The fixed half of a hand-turned prosthetic wrist sits in the socket's collar, 48.2 mm in bore and reaching from z 2 to z 19 mm behind the ring's front face (z 0). Four radial M2.5 screws come through the collar at z 10, at −21, 69, 159 and 249° from the back of the hand. From behind it takes an acetal bush, 36.08 mm outside with a 39.4 mm flange, whose seat is at z 5.5; in front, wave washers of 39.6 mm press with 172 N and need their seat at z 2.1. A carrier plate closes the rear at z 19 with three M2 screws on a 44 mm circle, from 84°. A charging port 13.2 mm wide starts at z 9.4, at 24°, with a gasket seated 21.5 mm from the axis; a lamp shines out at 108°, z 13. The ring bears 10 N m of tilt, and sweat. 300 a year are needed.

Nearly everything here is round about one axis, so the ring is turned from both ends in 6061, then notched, drilled and tapped. It still needs anodising against sweat.

A 48 mm sleeve slides into the collar, and a rim of 51 × 2 mm stops it on the collar's end. The 40 mm bores in front and behind leave a web 3.4 mm thick with a 36 mm hole. The washers push on one side of it and the bush's flange lies on the other, so the preload closes within the web.

The sleeve's wall is 4 mm. That gives the radial M2.5 screws over seven turns of thread, and leaves 1 mm on each side of the axial M2 threads. These are drilled only 5 mm deep, to z 14, and so end short of the radial screws.

The port is a notch open to the rear, 13.6 mm wide. A flat at 21.5 mm starts 2 mm before it, so that the gasket laps its edge. A 4 mm hole lets the lamp through.

The part in CadQuery (millimetres):

```python
"""Wrist ring."""

import math
import cadquery as cq

RING_D, RING_RIM, SLEEVE_D, SLEEVE_END, RING_BORE, SPRING_SEAT, RING_WEB, RING_SEAT_D = 51, 2, 48, 19, 40, 2.1, 5.5, 36
RING_SCREW_X = -10
RING_SCREW_CLOCKS = (-21, 69, 159, 249)
PORT_X = -13
PORT_CLOCK = 24
PORT_SIZE = (13.2, 7.2)
PORT_SEAT = 21.5
PORT_LAP = 2
PIPE_CLOCK = 108
PIPE_R = 26.7
PIPE_WINDOW = 4


def polar(r, angle, centre=(0, 0)):
    return (centre[0] + r * math.cos(math.radians(angle)), centre[1] + r * math.sin(math.radians(angle)))


def radial(clock, x, r):
    """A place on the arm's round, z outward; clock runs from the back of the hand toward the little finger."""
    return cq.Workplane(cq.Plane(origin=(*polar(r, clock), -x), xDir=(0, 0, 1), normal=(*polar(1, clock), 0)))


def span(x0, x1, y0, y1, start):
    """A block on the port's clock, from start past the sleeve's end."""
    return (
        cq.Workplane("XY", origin=(0, 0, start))
        .transformed(rotate=(0, 0, PORT_CLOCK))
        .moveTo((x0 + x1) / 2, (y0 + y1) / 2)
        .rect(x1 - x0, y1 - y0)
        .extrude(SLEEVE_END)
    )


PORT_START = -PORT_X - PORT_SIZE[1] / 2

port_notch = span(RING_BORE / 2 - 5, SLEEVE_D / 2 + 4, -PORT_SIZE[0] / 2 - 0.2, PORT_SIZE[0] / 2 + 0.2, PORT_START)
port_flat = span(PORT_SEAT, SLEEVE_D, -SLEEVE_D / 2, SLEEVE_D / 2, PORT_START - PORT_LAP)

ring = (
    cq.Workplane("XY")
    .circle(RING_D / 2)
    .extrude(RING_RIM)
    .union(cq.Workplane("XY").circle(SLEEVE_D / 2).extrude(SLEEVE_END))
    .faces("<Z or >Z")
    .edges()
    .chamfer(0.4)
    .cut(cq.Workplane("XY").circle(RING_SEAT_D / 2).extrude(SLEEVE_END))
    .cut(cq.Workplane("XY").circle(RING_BORE / 2).extrude(SPRING_SEAT))
    .cut(cq.Workplane("XY", origin=(0, 0, RING_WEB)).circle(RING_BORE / 2).extrude(SLEEVE_END))
    .cut(port_notch)
    .cut(port_flat)
    .cut(radial(PIPE_CLOCK, PORT_X, PIPE_R).circle(PIPE_WINDOW / 2).extrude(-8))
)

for clock in RING_SCREW_CLOCKS:
    ring = ring.cut(radial(clock, RING_SCREW_X, SLEEVE_D / 2).circle(2.5 / 2).extrude(5, both=True))  # M2.5

carrier_screws = cq.Workplane("XY", origin=(0, 0, SLEEVE_END)).polarArray(
    (SLEEVE_D + RING_BORE) / 4, PORT_CLOCK + 60, 360, 3
)
ring = ring.cut(carrier_screws.circle(2 / 2).extrude(-4))  # M2
ring = ring.cut(carrier_screws.circle(1.6 / 2).extrude(-5))

result = ring
```
